Power transistors on an upright circuit board in a battery box lose about 24 W together with their shunts, and a cooler in front of the board must give off part of it, while an aluminium tray behind the board takes the rest. From the centre of the transistor field on the board's front face, a heat-conducting pad 42 mm wide and 110 high covers the transistors, two M3 screws with spacers 5 long sit 60 above and 60 below, live copper bars begin 30 to each side and need 3 of air, and the edge of another circuit board stands 34.9 in front. The box is used next to living rooms at up to 40 °C, so there is no fan, and we make 2,000 a year.

Without a fan the air moves only by its own warmth, so the fins must stand upright and have room between them. That is one constant section, which I saw from an extrusion in 6063-T6 and drill.

The base is 52 mm wide and 4 mm thick, which leaves 4 mm to the live bars on each side. Six fins, 2 mm thick, bring the depth to 26 mm. With the 5 mm spacers the sink ends 31 mm in front of the board, 3.9 mm short of the other board.

The gaps between the fins are 8 mm. Air can rise through them, and the M3 screw heads fit into the middle one. The length of 130 mm covers the pad and leaves 5 mm beyond each screw.

Fins and the base between them give 6 × 2 × 22 × 130 + 5 × 8 × 130 = 39,500 mm² of surface. How warm the transistors get at 40 °C is to be tested.

The model, in CadQuery:

```python
"""Heat sink, drawn lying on its back.

The origin is the middle of its back face, 5 mm in front of the board's face; in the box, y points up and z forward, away from the board.
"""

import cadquery as cq

CLEAR = {3: 3.4, 4: 4.5, 5: 5.5, 6: 7, 8: 9}  # screw holes
SINK_W = 52
SINK_L = 130
SINK_H = 26
SINK_BASE = 4
SINK_HOLES = (-60, 60)

sink = (
    cq.Workplane("XY")
    .box(SINK_W, SINK_L, SINK_BASE, centered=(True, True, False))
    .rarray(10, 1, 6, 1)
    .rect(2, SINK_L)
    .extrude(SINK_H)
    .faces("<Z")
    .workplane(origin=(0, 0, 0))
    .pushPoints([(0, y) for y in SINK_HOLES])
    .hole(CLEAR[3])
)

result = sink
```
